A robot car's battery box needs a lid that survives parcel drops, yet opens by hand without a tool. Origin: middle of the box's underside, x along its length, z up.

The box is 92 x 43 with 2.5 corners, and its rim is at z = 15. In the middle of each end is an open recess, 9.4 wide, from z = 2.2 to the rim, its back at x = ±44.5. A ridge 4 wide stands in it out to ±45.3, sloped above, with a square holding face underneath at z = 6.5.

Inside, two 18.4 mm cells lie along x at y = ±10, their tops at z = 20; wires reach 20.5. Contact plates cross the box at x = −43 and 33, with top edges at 16.5. A switch at x = 41, y = 12.3 reaches 15.85. Plates and switch are only pushed in, so let none rise by more than 0.5.

20,000 a year.

The lid has to ignore a pull and yield to a fingernail, so the catches release sideways. Each is a tongue of the ABS moulding, 9 wide, 10.6 long and 1.4 thick at its root, with a window that drops over the ridge. A lift pulls on the square face; only drawing the tongue 0.6 mm outward frees it. That takes less than 10 N and strains the root by 1.5 x 1.4 x 0.6 / 8.6² = 1.7 percent, which ABS stands repeatedly. The recess leaves 2.2 mm below the tip for a nail, and the tip is bevelled behind.

The wires set the height: the ceiling is at 21, and with a 1.5 mm wall the top is at 22.5. Ribs reach down to 0.3 above the contact plates and 0.2 above the switch. Two cross ribs are hollowed to follow the cells with 0.35 mm of play, so the cells can rise only about that far in a drop.

CAD program (build123d, mm):

```python
"""Battery lid."""

from math import radians, tan
from build123d import *

BATTERY_SIZE = (92, 43, 22.5)
BATTERY_SEAM = 15
BATTERY_WALL = 1.5
BATTERY_CORNER = 2.5
BATTERY_FILLET = 0.75
LID_BEVEL = 2  # along both long edges
CELL_D, CELL_L, CELL_Y, CELL_Z = 18.4, 69, 10, 10.8  # 18650, with its protection disc and button
CRADLES = (-18, 4)
CONTACT_T, CONTACT_H, CONTACT_W, CONTACT_SLOT, CONTACT_LIP, BRIDGE_X = 0.5, 15, 13, 0.65, 0.95, -43.4
PIP_H = 0.8
SPRING_FITTED = 6
END_CONTACT_X = BRIDGE_X + CONTACT_T + SPRING_FITTED + CELL_L + PIP_H
SWITCH_Y, SWITCH_Z = 12.3, 12.5
SWITCH_BODY = (6.4, 12.7, 6.7)
CATCH_W, CATCH_L, CATCH_T, CATCH_Z = 9, 10.6, 1.4, 6.5
NAIL_BEVEL = 0.7
DRAFT = 0.6


def turned(outline):
    """An outline of (radius, z) corners, revolved about z."""
    with BuildPart() as part:
        with BuildSketch(Plane.XZ):
            Polygon(*outline, align=None)
        revolve(axis=Axis.Z)
    return part.part


def pillar(d, root, tip, draft=DRAFT):
    """A round boss or core pin on the z axis: d across at its root, drafted toward its tip."""
    small = d / 2 - abs(tip - root) * tan(radians(draft))
    return turned([(0, root), (d / 2, root), (small, tip), (0, tip)])


def slab(x0, x1, y0, y1, z0, z1):
    return Solid.make_box(x1 - x0, y1 - y0, z1 - z0, Plane((x0, y0, z0)))


def battery_shell(open_z, shut_z):
    """A tray with its rim at open_z and its floor at shut_z."""
    length, width, _ = BATTERY_SIZE
    way = 1 if shut_z > open_z else -1
    with BuildPart() as part:
        with BuildSketch(Plane.XY.offset(open_z)):
            RectangleRounded(length, width, BATTERY_CORNER)
        extrude(amount=shut_z - open_z, taper=DRAFT)
        fillet(part.edges().group_by(Axis.Z)[-1 if way > 0 else 0], 1)
        with BuildSketch(Plane.XY.offset(open_z)):
            RectangleRounded(length - 2 * BATTERY_WALL, width - 2 * BATTERY_WALL, BATTERY_CORNER - BATTERY_WALL)
        extrude(amount=shut_z - open_z - way * BATTERY_WALL, taper=DRAFT, mode=Mode.SUBTRACT)
        fillet(part.edges(Select.LAST).group_by(Axis.Z)[-1 if way > 0 else 0], BATTERY_FILLET)
    return part.part


def rib(x0, x1, y0, y1, root, tip, draft=DRAFT):
    """A drafted block with these sizes at its tip."""
    with BuildPart() as part:
        with BuildSketch(Plane.XY.offset(tip)), Locations(((x0 + x1) / 2, (y0 + y1) / 2)):
            Rectangle(abs(x1 - x0), abs(y1 - y0))
        extrude(amount=root - tip, taper=-draft)
    return part.part


def cell_room(play):
    return [Pos(0, side * CELL_Y, CELL_Z) * Rot(0, 90, 0) * pillar(CELL_D + 2 * play, -BATTERY_SIZE[0] / 2, BATTERY_SIZE[0] / 2, 0) for side in (1, -1)]


def cradle(x, root, tip, play):
    across = BATTERY_SIZE[1] / 2 - BATTERY_WALL + 0.3
    return rib(x - 0.5, x + 0.5, -across, across, root, tip).cut(*cell_room(play))


SWITCH_X = BATTERY_SIZE[0] / 2 - BATTERY_WALL - 0.3 - SWITCH_BODY[0] / 2

end, edge, height = BATTERY_SIZE[0] / 2, BATTERY_SIZE[1] / 2, BATTERY_SIZE[2]
ceiling, lean = height - BATTERY_WALL + 0.2, CATCH_L * tan(radians(DRAFT))
with BuildPart() as part:
    add(battery_shell(BATTERY_SEAM, height))
    for inset, reach, mode in ((BATTERY_WALL - 0.3, end - 1, Mode.ADD), (-0.1, end, Mode.SUBTRACT)):  # the bevels, backed from inside
        with BuildSketch(Plane.YZ):
            y, z = edge - inset, height - inset
            for side in (1, -1):
                corners = [(side * y, z), (side * (y - LID_BEVEL), z), (side * y, z - LID_BEVEL)]
                Polygon(*corners[::side], align=None)
        extrude(amount=reach, both=True, mode=mode)
    add([cradle(x, ceiling, height - 4.5, 0.35) for x in CRADLES])
    # ribs keep the contacts and the switch down
    for side in (1, -1):
        for y in (side * (CELL_Y + shoulder) for shoulder in (CONTACT_W / 2 - 2, 2 - CONTACT_W / 2)):
            for x0, x1 in ((1 - end, BRIDGE_X + CONTACT_SLOT + CONTACT_LIP), (END_CONTACT_X - CONTACT_LIP, END_CONTACT_X + 1.5)):
                add(rib(x0, x1, y - 0.5, y + 0.5, ceiling, BATTERY_WALL + CONTACT_H + 0.3))
    add(rib(SWITCH_X - 2, end - 1, SWITCH_Y - 0.5, SWITCH_Y + 0.5, ceiling, SWITCH_Z + SWITCH_BODY[2] / 2 + 0.2))
    for turn in (0, 180):
        with Locations(Rot(0, 0, turn)):
            add(rib(end - CATCH_T + lean, end - lean, lean - CATCH_W / 2, CATCH_W / 2 - lean, BATTERY_SEAM, BATTERY_SEAM - CATCH_L))
            add(slab(end - CATCH_T, end, -2.2, 2.2, CATCH_Z - 0.1, CATCH_Z + 2.6), mode=Mode.SUBTRACT)
    tips = part.edges().group_by(Axis.Z)[0].filter_by(Axis.Y)
    chamfer([e for e in tips if abs(e.center().X) < end - CATCH_T / 2], NAIL_BEVEL)
    with BuildSketch(Plane.XY.offset(height)), Locations((-end + 12, 0)):
        RegularPolygon(5, 3, rotation=180)  # thumb rest
    extrude(amount=-0.3, mode=Mode.SUBTRACT)

result = part.part
```
